- Lifts the nose of a flooded pool robot. It must displace at least 0.5 litres.
- Datum: y aft of the front axle, height above the front brush's hood, on which it stands.
- Tub: the bow is at y = -54, 118.5 mm to each side, with 54 mm corners and a 2.5 mm wall.
- A low fence on the tub at y = 12 stops it from sliding aft.
- Shell: its flat underside is at height 120.
- Nose wall: its rear face is at about y = -21, and leans aft near the top.
- Sonar with its nut: on the middle line, up to 13 mm each way, fitted to the shell before that comes down.
- Motor box: from height 60 up, its screw ears reach forward to y = 1.5. Under the ear at x = 40 on each side is a web 2.2 mm thick, whose lower edge slopes from y = 6 at height 60.6 to y = 16 at height 48.
- 3 m of pool water, for years.
- 20,000 a year.

The free room is wide at the bottom and split by the sonar above, so the float is a low base with two towers.

The base follows the tub's bow and is 22 mm high, about 0.29 litres. The towers start 16 mm from the middle, are 76 mm wide at the foot and add 0.30. Together that lifts 0.59 x 9.8 = 5.8 N, less the foam's own weight.

Each tower is about 29 mm deep up to height 55. There it steps forward to y = 1.5, clear of the box's screw ears. The web under the ear sets that height: with the step at 58, just below the ear, the web would cut 0.9 mm into the step's rounded rear edge. At 55 the edge clears the web by 1 mm, which costs less than 0.01 litres. Near the top its front slopes back with the nose.

At 120 mm the towers end 0.1 mm under the shell. Shell, tub and fence trap the float, so it needs neither glue nor screws.

Closed-cell beads, fused in a shut mould, give this shape in one piece that doesn't soak. The sides are drafted by 1° for release.

The part in build123d (millimetres):

```python
"""Float. It fills the tub's bow, and rises on both sides of the sonar."""

from math import acos, asin, atan2, cos, pi, radians, sin, tan
from build123d import *

WALL, DRAFT = 2.5, 1
MODULE = 2
RING_TEETH = 60
PINION_TEETH = 18
GEAR_CENTRES = MODULE * (RING_TEETH - PINION_TEETH) / 2
PINION_ANGLE = 18
BRUSH_ANGLE = 231
PINION_AT, BRUSH_AT = [(GEAR_CENTRES * cos(radians(a)), GEAR_CENTRES * sin(radians(a))) for a in (PINION_ANGLE, BRUSH_ANGLE)]
BRUSH_R = 47.5
HOOD_R = BRUSH_R + 2.5
DECK_Z = 143
TUB_LOW = (118.5, 118.5, -54, 314, 54, 38, 900, 900)
SHELL_WALL = 3
FLOAT_X, FLOAT_L, FLOAT_BASE_H, FLOAT_BACK = 16, 76, 22, 12
FLOAT_Z = BRUSH_AT[1] + HOOD_R + WALL  # it stands on the front brush's hood
FLOAT_H = DECK_Z - SHELL_WALL - FLOAT_Z - 0.1  # and is trapped under the shell
FLOAT = [(-18.5, 10), (FLOAT_BACK - 0.5, 10), (FLOAT_BACK - 1.5, 55), (1.5, 56), (0.5, FLOAT_H), (-10, FLOAT_H), (-17, 85)]  # y, height of its two towers; their step clears the webs under the motor box's ears
SIDES = (1, -1)
SLOPE = tan(radians(DRAFT))


def both(points):
    """Each point on the left and on the right."""
    return [(s * x, *rest) for x, *rest in points for s in SIDES]


def pad(x, y, root, tip, w, l, r=0, draft=DRAFT, turn=0):
    """A rib, block or pocket: w by l with corners r at its tip, wider at its root."""
    grow = abs(tip - root) * tan(radians(draft))
    with BuildPart() as block:
        with BuildSketch(Plane((x, y, root), x_dir=(cos(radians(turn)), sin(radians(turn)), 0), z_dir=(0, 0, tip - root))):
            RectangleRounded(w + 2 * grow, l + 2 * grow, r + grow) if r else Rectangle(w + 2 * grow, l + 2 * grow)
        extrude(amount=abs(tip - root), taper=draft)
    return block.part.solid()


def across(outline, x0=-200, x1=200):
    """A side view (a wire in y and z, or its corners) drawn out along x."""
    wire = outline if isinstance(outline, Wire) else Wire.make_polygon([(0, y, z) for y, z in outline])
    return Solid.extrude(Face(wire.translate((x0, 0, 0))), (x1 - x0, 0, 0))


def plan(z, outline, inset=0, nose=None):
    """An outline of arcs and two straight sides at height z, set in by inset, or by nose at the front."""
    w0, w1, y0, y1, r0, r1, bow0, bow1 = outline
    r0, r1, bow0, bow1, y0, y1 = r0 - inset, r1 - inset, bow0 - inset, bow1 - inset, y0 + (inset if nose is None else nose), y1 - inset
    x0, x1 = w0 - inset - r0, w1 - inset - r1
    a0, a1 = asin(x0 / (bow0 - r0)), asin(x1 / (bow1 - r1))
    c0, c1 = Vector(x0, y0 + bow0 - (bow0 - r0) * cos(a0), z), Vector(x1, y1 - bow1 + (bow1 - r1) * cos(a1), z)
    side = atan2((c1 - c0).Y, (c1 - c0).X) - acos((r0 - r1) / (c1 - c0).length)
    front = [c0 + Vector(cos(a), sin(a)) * r0 for a in (a0 - pi / 2, (a0 - pi / 2 + side) / 2, side)]
    rear = [c1 + Vector(cos(a), sin(a)) * r1 for a in (side, (side + pi / 2 - a1) / 2, pi / 2 - a1)]
    far_front, far_rear = [[Vector(-p.X, p.Y, z) for p in corner[::-1]] for corner in (front, rear)]
    arc = Edge.make_three_point_arc
    return Wire([arc(far_front[2], (0, y0, z), front[0]), arc(*front), Edge.make_line(front[2], rear[0]), arc(*rear),
                 arc(rear[2], (0, y1, z), far_rear[0]), arc(*far_rear), Edge.make_line(far_rear[2], far_front[0]), arc(*far_front)])


def walled(outline, root, tip, inset=0, draft=DRAFT):
    """An outline drawn out from root, where it is set in by inset, and narrowing toward tip."""
    return Solid.make_loft([plan(root, outline, inset), plan(tip, outline, inset + abs(tip - root) * tan(radians(draft)))], ruled=True)


def float_block(outline, length):
    with BuildPart() as block:
        with BuildSketch(Plane.YZ) as side:
            Polygon(*outline, align=None)
            fillet(side.vertices().filter_by_position(Axis.Y, FLOAT_BASE_H, 200), 3)
        extrude(amount=length, both=True)
        add(pad(0, outline[0][0], 0, 130, length - 260 * SLOPE, 200), mode=Mode.INTERSECT)
    return block.part


with BuildPart() as block:
    add(walled(TUB_LOW, 0, FLOAT_BASE_H, WALL - 0.5))
    add(across([(FLOAT_BACK, 0), (FLOAT_BACK - 0.4, FLOAT_BASE_H + 1), (400, FLOAT_BASE_H + 1), (400, 0)]), mode=Mode.SUBTRACT)
    with Locations(both([(FLOAT_X + FLOAT_L / 2, 0)])):
        add(float_block(FLOAT, FLOAT_L))

result = block.part
```
